- Holds a toy's right gearmotor, and guides the hand slider that lifts its pen.
- Datum: pen tip on the paper; x right, y rearward, z up.
- Base: two sockets at x 40.7, y ±19, z 9.3, with 2.6 mm screws from below. Floor ribs at the same y and height carry the bracket inboard to x 34.2.
- Motor: ears seat at x 41.7, holes at y ±17.5, z 33, for 2.9 mm screws. The 28 mm can goes inboard; its lead cover is 14.6 mm wide and reaches 17 mm above the can's centre.
- Slider: 2 mm plate just inboard of x 39.7, moving 12 mm, up and forward at 43°. Its slot is 5.5 × 36.2 mm; at the lower end of travel the slot's centre lies at y 24.6, z 50.8.
- Slider's sprung nose, radius 1.2: rests at y 33, z 23.8, and must snap to either end over 3.6 mm.
- Slider's shutter, x 41.3 to 42.7, needs cover outside, round a 6.2 mm stem. At the lower end of travel the stem lies at y 33.6, z 57.5. The toy's shell, 2 mm thick inside the program's hull, lies just beyond.
- Loads: 20 N up at the wheel, x 52.5; 30 mN m.
- 40,000 yearly.

One ABS moulding does both jobs, so motor and slider need no second carrier.

A 2 mm plate stands on two screw bosses. The wheel's 20 N acts 11.8 mm outboard and tries to fold it: 236 N mm. Two stays, 6.5 mm deep and about 1.7 mm thick, run from the feet to the motor's screw bosses and see about 10 MPa.

The can passes through a 28.3 mm hole with a notch for the lead cover.

Two bosses of 5.2 mm, 19 mm apart, run in the slider's slot. Its ends are the stops: 36.2 − 5.2 − 19 = 12 mm. The bosses stand 2.3 mm high, so washer-head screws keep the 2 mm slider in without pinching it.

A peak 3.6 mm high lies between the nose's two rests. Its flanks are 45° at the foot, to hold the nose, and about 28° toward the top, to ease the push. A rim with a slot for the stem reaches over the shutter.

The part in build123d (millimetres):

```python
"""Right motor bracket. The origin is the brief's, but x runs to the robot's left here, so the part lies at negative x."""

import math
from functools import cache
from build123d import *

WALL = 2
DRAFT = 0.6
FLOOR = 3.5
RIM = 11
UP = (0, 0, 1)
LEFT = (1, 0, 0)
RIGHT = (-1, 0, 0)
HULL_MIDDLE = (0, -3)
HULL = [(FLOOR, -47, 59, 50, 0.25, 2.1, 4.3), (5, -50, 62, 53, 0.26, 2.1, 4.3), (16, -54, 66, 53, 0.27, 2.3, 4.3), (35, -57, 72, 53, 0.26, 2.5, 4.9),
        (48, -54, 72, 52, 0.17, 2.6, 6.4), (51, -53, 66, 52, 0.1, 2.7, 7.2), (64, -50, 43, 49, -0.05, 2.7, 7.6), (77, -41, 24, 45, -0.15, 2.4, 7.2),
        (87, -33, 12, 31, -0.2, 2.1, 5), (90, -22, 6, 15, -0.06, 2, 3.2), (91, -7, 2, 4, 0, 2, 2)]
AXLE_Z = 25
CAN_D = 28
EAR_SPAN = 35
SHAFT_OFFSET = 8
BRACKET_X, BRACKET_FOOT_Y, BRACKET_FOOT_Z = 40.7, 19, 9.3
CAN_Z = AXLE_Z + SHAFT_OFFSET
STAY_X = 34.2
KNOB_AT = (32.5, 58.5)
SLIDE_ANGLE = 43
SLIDE_TRAVEL = 12
TRAVEL_WAY = [0, -math.cos(math.radians(SLIDE_ANGLE)), math.sin(math.radians(SLIDE_ANGLE))]
SHUTTER_X = -42.7
SHUTTER_PLAY = 0.3
SLOT_RIM, SLOT_RIM_X, SLOT_RIM_DROP = 12.4, -45.9, 1.3  # the bracket's rim between the shutter and the shell
STEM_AT = -1.5
STEM_D = 6.2
STEM_PLAY = 0.4
SHUTTER_D = STEM_D + 2 * STEM_PLAY + 1
BRACKET_EDGE = SHUTTER_D / 2 + 1.8
GUIDE_W = 11
GUIDE_PINS = (-3, 16)
GUIDE_D = 5.2
DETENT_WIDTH = 4
DETENT_NOSE = (-24, 25)
DETENT_R = 1.2
DETENT_KNEE, DETENT_RISE, DETENT_PLAY = 1.6, 3.6, 0.06  # the peak that its nose rides over is steep at first; at both ends the beam rests unbent and can't creep
BOSS_D = 5.6
PILOT_D = 2.1


def blend(rows, v):
    """The row at v (0 to 1) on the cubic B-spline that the rows steer."""
    spans = len(rows) - 3
    knots = [min(max(k - 3, 0), spans) for k in range(len(rows) + 4)]
    s, k = v * spans, min(int(v * spans), spans - 1)
    near = rows[k:k + 4]
    for level in (1, 2, 3):
        shares = [(s - knots[k + j + level]) / (knots[k + j + 4] - knots[k + j + level]) for j in range(4 - level)]
        near = [[p + (q - p) * t for p, q in zip(a, b)] for a, b, t in zip(near, near[1:], shares)]
    return near[0]


def spot(rows, middle, v, turn):
    """A point of the level section at v: two halves of a superellipse."""
    z, front, rear, half, narrowing, n_front, n_rear = blend(rows, v)
    c, s = math.cos(turn), math.sin(turn)
    end, n, narrowing = (rear, n_rear, narrowing) if s > 0 else (front, n_front, 0)
    r = (abs(c) ** n + abs(s) ** n) ** (-1 / n)
    return Vector(middle[0] + half * c * r * (1 - narrowing * (s * r) ** 2), middle[1] + (end - middle[1]) * abs(s) * r, z)


def lofted(rows, middle, depth, rings, steps, start=0.0):
    """The solid whose skin lies depth under that of the rows."""
    sections, at = [], lambda v, turn: spot(rows, middle, min(max(v, 0), 1), turn)
    for i in range(rings + 1):
        v, points = start + (1 - start) * i / rings, []
        for turn in (math.pi * j / steps for j in range(2 * steps)):
            normal = (at(v, turn + 0.001) - at(v, turn - 0.001)).cross(at(v + 0.001, turn) - at(v - 0.001, turn)).normalized()
            points.append(at(v, turn) - normal * depth)
        if i in (0, rings):
            level = blend(rows, v)[0] + depth * (-1 if i else 0 if start else 0.9)
            points = [Vector(p.X, p.Y, level) for p in points]
        halves = []
        for half, way in ((points[:steps + 1], 1), (points[steps:] + points[:1], -1)):
            along = Vector(0, way * (half[1] - half[0]).length, 0)
            halves.append(Edge.make_spline(half, [along, -along], parameters=list(range(steps + 1)), scale=False))
        sections.append(Wire(halves))
    return Solid.make_loft(sections)


@cache
def hull(depth=0.0):
    return lofted(HULL, HULL_MIDDLE, depth, 28, 28, start=0.2 if depth > WALL else 0)


def lean(length, angle=DRAFT):
    return length * math.tan(math.radians(angle))


def rod(d, at, way, length):
    return Solid.make_cylinder(d / 2, length, Plane(at, z_dir=way))


def cone(d0, d1, at, way, length):
    return Solid.make_cone(d0 / 2, d1 / 2, length, Plane(at, z_dir=way))


def post(d, tip, way, length):
    """A drafted boss or core pin: d across at its tip, thicker along way."""
    return cone(d, d + 2 * lean(length), tip, way, length)


def pilot(mouth, way, depth, d=PILOT_D):
    """The hole for a thread-forming screw, with its lead-in."""
    return cone(d + 0.05, d + 0.05 - 2 * lean(depth), mouth, way, depth).fuse(cone(d + 0.6, d - 0.1, mouth, way, 0.35))


def slide_plane(x):
    """At the knob: x runs up the slot, y down and forward, z into the robot."""
    return Plane((x, *KNOB_AT), x_dir=TRAVEL_WAY, z_dir=LEFT)


def oval(width, x0, x1, taper=0, start=0.0, end=SLIDE_TRAVEL):
    """A slot of that width at x0 round the knob's travel."""
    with BuildPart() as slot:
        with BuildSketch(slide_plane(x0)):
            SlotCenterPoint(((start + end) / 2, 0), (start, 0), width)
        extrude(amount=x1 - x0, taper=taper)
    return slot.part


def stem_slot(x0, x1):
    return oval(STEM_D + 2 * STEM_PLAY, x0, x1, start=STEM_AT, end=STEM_AT + SLIDE_TRAVEL)


def shutter_way(more=0.0):
    return oval(2 * (BRACKET_EDGE + more), SHUTTER_X - SHUTTER_PLAY - more, -39, start=-8, end=SLIDE_TRAVEL + 7)


def bracket(side, shoulder):
    """A motor's plate on two feet; shoulder: the corners (y, z) of its top, from the rear."""
    x, inward = side * BRACKET_X, (-side, 0, 0)
    with BuildPart() as plate:
        with BuildSketch(Plane.YZ.offset(x)):
            outline = Polygon((-23, RIM), (23, RIM), *shoulder, (-11, 53.5), (-23, 38), align=None)
            fillet(outline.vertices().filter_by(lambda v: v.Y > RIM + 1), 3)
        extrude(amount=WALL / 2, both=True)
        for y in (-1, 1):
            add(post(6.1, (side * STAY_X, y * EAR_SPAN / 2, CAN_Z), (side, 0, 0), 6))
            add(rod(BOSS_D, (x, y * BRACKET_FOOT_Y, BRACKET_FOOT_Z), UP, 8.4))
            with BuildSketch(Plane((0, y * BRACKET_FOOT_Y, BRACKET_FOOT_Z))):  # a stay from the foot to the ear's boss
                Polygon(*[(x, -0.9), (x, 0.9), (side * STAY_X, 0.8), (side * STAY_X, -0.8)][::side], align=None)
            extrude(amount=CAN_Z - BRACKET_FOOT_Z)
            add(pilot((x + side * WALL / 2, y * EAR_SPAN / 2, CAN_Z), inward, 8, 2.35), mode=Mode.SUBTRACT)
            add(pilot((x, y * BRACKET_FOOT_Y, BRACKET_FOOT_Z), UP, 7), mode=Mode.SUBTRACT)
        with BuildSketch(Plane.YZ.offset(x)):
            with Locations((0, CAN_Z)):
                Circle(CAN_D / 2 + 0.15)
                RectangleRounded(15.2, 17.4, 0.5, align=(Align.CENTER, Align.MIN))
        extrude(amount=WALL, both=True, mode=Mode.SUBTRACT)
    return plate.part


face, (s, w) = slide_plane(WALL / 2 - BRACKET_X), DETENT_NOSE
corners = [face.from_local_coords(p) for p in [(s - 2.5, w + 3.5), (s - 2.5, w - 5), (GUIDE_PINS[0] - 9, BRACKET_EDGE), (GUIDE_PINS[1] + 6, BRACKET_EDGE)]]
with BuildPart() as plate:
    add(bracket(-1, [(23, 19), *((p.Y, p.Z) for p in corners), (0, 53.5)]))
    for pin in GUIDE_PINS:  # the slider runs on these two greased bosses, which are also its stops
        at = face.from_local_coords((pin, GUIDE_W))
        add([rod(GUIDE_D, at, LEFT, WALL + 0.3), post(GUIDE_D, at - Vector(WALL + 2.6, 0, 0), LEFT, 3)])
        add(pilot(at + Vector(WALL + 0.3, 0, 0), RIGHT, 7.2), mode=Mode.SUBTRACT)
    # a rim round the knob's stem, which reaches over the shutter
    rim = oval(SLOT_RIM, -BRACKET_X, SLOT_RIM_X, start=-0.2, end=SLIDE_TRAVEL - 0.5).translate(face.y_dir * SLOT_RIM_DROP)
    add((rim & hull(WALL + 0.4)) - stem_slot(-50, -40) - shutter_way())
    # the detent's peak, which is greased: 45 degrees where the nose rests, 28 toward the top
    touch, knee = (DETENT_R + DETENT_PLAY) * math.sqrt(2), DETENT_R - DETENT_KNEE
    flank = [(touch - DETENT_R, DETENT_R), (touch - knee, knee)]
    ridge = [*((s + a, w + b) for a, b in flank), (s + SLIDE_TRAVEL / 2, w + DETENT_R - DETENT_RISE), *((s + SLIDE_TRAVEL - a, w + b) for a, b in flank[::-1])]
    with BuildSketch(face):
        Polygon(*ridge, (s + SLIDE_TRAVEL - 2, w + 2.4), (s + SLIDE_TRAVEL / 2, w - 0.4), (s + 2, w + 2.4), align=None)
    extrude(amount=DETENT_WIDTH + 0.1, taper=DRAFT)

result = plate.part
```
